A bar that moves lengthwise links the cranks of a three-pole circuit breaker. This part is the stretch between the drive's crank and the last pole's crank, and also sets that pole's contact travel.

- It joins two knuckles whose crank pins are 516 mm apart and whose facing ends are 406 mm apart.
- Each knuckle is tapped M16, pitch 2 mm, 26 mm deep: right-hand at the drive, left-hand at the pole. A lock nut 8 mm thick goes against each.
- A fitter must be able to change the distance in place, with a spanner through a hatch, in steps of about 1 mm.
- Load: 2.9 kN of pull while the breaker is closed, and up to 3 kN of push as it opens.
- It travels 28 mm each way, for 10,000 operations.
- The assembled bar goes in endwise through a 40 mm hole.
- It works in a closed box at -30 to +40 °C. 300 are needed a year.

The two knuckles are threaded to opposite hands, so a plain rod with matching ends works as a turnbuckle. One turn moves them by 2 x 2 mm, and a quarter turn gives the 1 mm step with nothing taken apart.

It is 16 mm bright C45 bar, threaded at both ends and copper-plated. With 20 mm screwed into each knuckle, the length is 406 + 2 x 20 = 446 mm. Each thread is 40 mm long: 20 in the knuckle, 8 under the lock nut, and 12 to spare for setting.

The spanner takes two flats, 13 mm apart and 20 mm long. They begin 52 mm from the drive's end, which is 24 mm clear of the lock nut.

The pull gives 2900 N / 144 mm² = 20 MPa in the core of the thread. In push, even a rod as thin as that core would buckle only at π² x 210,000 x 1650 / 516² = 13 kN, over four times the load.

CAD program (FreeCAD, mm):

```python
"""Middle tie rod."""

import FreeCAD as App
import Part
from FreeCAD import Vector

POLE_PITCH = 710
POLES = {"C": -POLE_PITCH, "B": 0, "A": POLE_PITCH}
CRANK_ARM = 56
DRIVE_CRANK_X = 250
CRANK_X = {**{phase: x + CRANK_ARM for phase, x in POLES.items()}, "drive": DRIVE_CRANK_X}
TIE_D = 16
TIE_ENGAGED = 20
TIE_FLATS, TIE_FLAT_L, TIE_FLAT_AT = 13, 20, 62  # for a spanner
KNUCKLE_L = 110


def block(xs, ys, zs):
    size = [abs(b - a) for a, b in (xs, ys, zs)]
    return Part.makeBox(*size, Vector(min(xs), min(ys), min(zs)))


def across(width, middle=0):
    return (middle - width / 2, middle + width / 2)


def rod(d, length, edge=1):
    part = Part.makeCylinder(d / 2, length)
    return part.makeChamfer(edge, [e for e in part.Edges if isinstance(e.Curve, Part.Circle)])


def tie_rod_length(first, second):
    return CRANK_X[second] - CRANK_X[first] - KNUCKLE_L + 2 * TIE_ENGAGED


first = "drive"
second = "A"

tie = rod(TIE_D, tie_rod_length(first, second))
for side in (-1, 1):
    tie = tie.cut(block((side * TIE_FLATS / 2, side * TIE_D), across(TIE_D), across(TIE_FLAT_L, TIE_FLAT_AT)))

result = tie
Part.show(result)
```
